Four arms of a small quadcopter meet at its centre, under the floor plate. This part closes the joint from below.

- The arms are 6 mm wide, at 90° to each other, with flat undersides level with one another.
- Each arm has two M2 screws, 3.5 and 12.5 mm from the centre. They are driven from below; their heads are 4 mm across and bear on this part.
- A rotor pulls up with 1.9 N at 71 mm along each arm, which presses the arm's root down.
- Four other M2 heads, 4 mm across, sit under the floor plate 18.0 mm from the centre, midway between the arms. A screwdriver must reach them.
- The craft should be as light as possible. It lands on this side, on grass and grit.
- Needed: 10,000 a year.

Thrust tips each arm about its outer screw, so the inner end bears down with 1.9 x 58.5/9 = 12 N. Under a 4 mm head with a 2.2 mm hole that is about 1.4 MPa, which 1.5 mm phenolic laminate takes easily. It is routed from sheet.

Load exists only under the arms, so the plate is a cross. A full disc of the same reach would weigh about 1.6 g; the cross weighs 0.8 g and stays well clear of the four other screw heads.

The lobes are 7 mm wide, half a millimetre more than the arm on each side, which leaves 2.4 mm of laminate beside every hole. They reach 15.8 mm from the centre, 2.2 mm past the edge of the outer hole. A 5 mm radius in each inner corner avoids a notch where the lobes join. The holes have clearance, because this plate only clamps and needn't locate the arms.

CAD program (FreeCAD, mm):

```python
"""Clamp plate. A cross under the arm roots"""

import math
import FreeCAD as App
import Part
from FreeCAD import Vector

ARM_ANGLES = (45, 135, -45, -135)  # rotor 1 rear right, 2 front right, 3 rear left, 4 front left
M2_CLEAR = 2.2
PLATE_T = 1.5
ARM_SCREWS = (3.5, 12.5)
CLAMP_LOBE_W, CLAMP_REACH = 7, 15.8


def polar(r, angle, across=0):
    """The point r along a direction and `across` to its left."""
    c, s = math.cos(math.radians(angle)), math.sin(math.radians(angle))
    return r * c - across * s, r * s + across * c


def outline(corners):
    """A face through corners (x, y, radius), each rounded to its radius."""
    points = [Vector(x, y, 0) for x, y, radius in corners]
    arcs = []
    for i, (x, y, radius) in enumerate(corners):
        p = points[i]
        back = (points[i - 1] - p).normalize()
        ahead = (points[(i + 1) % len(points)] - p).normalize()
        half = back.getAngle(ahead) / 2
        setback = radius / math.tan(half)
        middle = p + (back + ahead).normalize() * (radius / math.sin(half) - radius)
        arcs.append((p + back * setback, middle, p + ahead * setback))
    edges = []
    for i, (start, middle, end) in enumerate(arcs):
        edges.append(Part.LineSegment(arcs[i - 1][2], start).toShape())
        edges.append(Part.Arc(start, middle, end).toShape())
    return Part.Face(Part.Wire(edges))


ARM_BOLTS = [polar(r, a) for a in ARM_ANGLES for r in ARM_SCREWS]

w = CLAMP_LOBE_W / 2
lobe = [(CLAMP_REACH, -w, 3), (CLAMP_REACH, w, 3), (w, w, 5)]
plate = outline([(*polar(u, a, v), r) for a in sorted(ARM_ANGLES) for u, v, r in lobe])
part = plate.extrude(Vector(0, 0, PLATE_T))
holes = [Part.makeCylinder(M2_CLEAR / 2, PLATE_T + 2, Vector(x, y, -1)) for x, y in ARM_BOLTS]
part = part.cut(holes)

result = part
Part.show(result)
```
